The suction frame of a slab handler slides on a yoke, and the yoke swivels on a 25 mm pin. This is the rear of the yoke's two plates.

From the pin's axis: a guide rail, 12 high and 25 deep, runs along the rear face on a line 115 mm below, 420 mm long. End plates close the yoke at 210 mm left and right, from 74 to 139 mm below. A 44 mm thrust washer bears on the front face around the pin and a 40 mm washer on the rear. A 12 mm inductive switch in the head, 62 mm from the axis, faces the front of this plate from 2 mm away. It must see steel straight below the pin and none once the yoke is swivelled 90° either way, because it then cuts lifting and tilting.

A carriage hangs on the rail by shoes 150 mm apart and moves 60 mm either way. With 485 kg held upright, the pin pulls or pushes this plate with 20 kN in its own plane, which the two shoes share. The pin must line up with the hole in the front plate, 84 mm away. 60 a year; wet dust.

An upside-down T follows the load: a bar along the rail and a neck up to the pin. It is laser cut from 10 mm S355.

With the carriage right over, one shoe stands 135 mm from the centre, 85 mm beyond the neck. Its 10 kN makes 850 Nm in the bar. At 65 mm high the bar has 7040 mm³, so it sees 121 MPa even without the rail's help.

The neck is 100 mm wide with a round top. Beside the hole, 75 x 10 mm remains, and 20 kN gives 27 MPa there. The pin presses on the hole with 20,000 / 250 = 80 MPa. The round top also gives both washers a full seat. With the yoke swivelled, the switch's near edge is 56 mm from the axis, 6 mm clear of the neck, so the neck must not grow wider. Hollows of 22 mm radius lead the neck into the bar, because a sharp corner there would start a crack.

The pin hole is bored and reamed through both plates after the yoke is welded, which lines them up. The laser must therefore cut it at 23 mm: the model shows the finished 25 mm.

The model, in build123d:

```python
"""Yoke back."""

import math
from build123d import *

PIN_D = 25
SWIVEL_Z = 362
YOKE_T = 10
YOKE_HALF = 210
YOKE_LOW = 223
YOKE_TOP = 288
YOKE_NECK = 50


def polar(r, angle, about=(0, 0)):
    return about[0] + r * math.cos(math.radians(angle)), about[1] + r * math.sin(math.radians(angle))


def bearing_of(a, b):
    return math.degrees(math.atan2(b[1] - a[1], b[0] - a[0]))


def belt(*wheels, datum=(0, 0)):
    """The outline of a belt laid anticlockwise round circles (x, y, r): r left off is a corner, a negative r is hollow."""
    wheels = [(w[0] - datum[0], w[1] - datum[1], w[2] if len(w) > 2 else 0) for w in wheels]
    normals = [bearing_of(a, b) - math.degrees(math.acos((a[2] - b[2]) / math.dist(a[:2], b[:2]))) for a, b in zip(wheels, wheels[1:] + wheels[:1])]
    with BuildSketch() as sketch:
        with BuildLine():
            for k, (wheel, after) in enumerate(zip(wheels, wheels[1:] + wheels[:1])):
                r, came, goes = wheel[2], normals[k - 1], normals[k]
                if r:
                    wrap = (goes - came) % 360 if r > 0 else -((came - goes) % 360)
                    ThreePointArc(*(polar(r, came + wrap * f, wheel) for f in (0, 0.5, 1)))
                Line(polar(r, goes, wheel), polar(after[2], goes, after))
        make_face()
    return sketch.sketch


def holes(d, *points, datum=(0, 0)):
    """Holes right through, along Z."""
    with Locations(*[(p[0] - datum[0], p[1] - datum[1]) for p in points]):
        Hole(d / 2)


def slab_of(shape, t, mode=Mode.ADD):
    """Extrudes a sketch t thick, half to each side."""
    extrude(shape, t / 2, both=True, mode=mode)


def yoke_outline(*lobe):
    root = (YOKE_NECK + 22, YOKE_TOP + 22, -22)
    return belt((-YOKE_HALF, YOKE_LOW), (YOKE_HALF, YOKE_LOW), (YOKE_HALF, YOKE_TOP), root, (0, SWIVEL_Z, YOKE_NECK), *(lobe or [(-root[0], *root[1:])]), (-YOKE_HALF, YOKE_TOP), datum=(0, SWIVEL_Z))


with BuildPart() as p:
    slab_of(yoke_outline(), YOKE_T)
    holes(PIN_D, (0, 0))

result = p.part
```
